A rod end on the side of a rover's rocker has to stand off the wall, in line with another above it. This spacer goes between ball and wall.

- Wall: aluminium 5052 sheet, 3 thick, with an 11 mm hole and a threaded rib behind it.
- Ball: 14 wide, bore 10, end faces 12.9 across, centre 17 from the wall's outside.
- An M10 screw clamps ball and spacer to the rib with about 20 kN.
- The link pulls or pushes with 1.9 kN across the screw.
- Used outdoors, in grit and rain.
- Four a year.

The ball's near face is 10 mm from the wall, which sets the length. The shape follows from the pressures at the two ends.

At the ball, 20 kN acts on a ring between 10.2 and 12.9 mm, about 405 MPa. 6061 would yield and 7075 would come close, so the spacer is turned from 42CrMo4 and nickel-plated.

At the wall a straight 14 mm sleeve would press the soft sheet with about 340 MPa and sink in, and the screw would lose its tension. A foot 21 mm across and 3 mm thick brings this down to 80 MPa. From there the piece tapers to 14 mm at the ball.

The link's force bends the joint with 1.9 × 17 = 32 N m at the wall. With this foot the joint would open only at about 67 N m, so the screw itself is hardly bent.

The model, in build123d:

```python
"""Link spacer."""

from build123d import *

HALF_TRACK = 605
SKIN = 3.04
ROCKER_IN = 75
ROCKER_OUT = ROCKER_IN + SKIN
LINK_X = 510
ROD_W = 14
ROD_SEAT = 14
PIN_SPACER_L = HALF_TRACK - ROCKER_OUT - LINK_X - ROD_W / 2
PIN_SPACER = [(10.2, 0), (21, 0), (21, 3), (ROD_SEAT, PIN_SPACER_L), (10.2, PIN_SPACER_L)]


def bevelled(outline):
    """An outline of diameters as (radius, z) points, with its chamfers cut."""
    corners, points = [Vector(c[0] / 2, c[1]) for c in outline], []
    for k, c in enumerate(outline):
        here = corners[k]
        near = [here + (other - here).normalized() * c[2] for other in (corners[k - 1], corners[(k + 1) % len(corners)])] if len(c) > 2 else [here]
        points += [(p.X, p.Y) for p in near]
    return points


outline = PIN_SPACER

with BuildPart() as part:
    with BuildSketch(Plane.XZ):
        Polygon(*bevelled(outline), align=None)
    revolve(axis=Axis.Z)

result = part.part
```
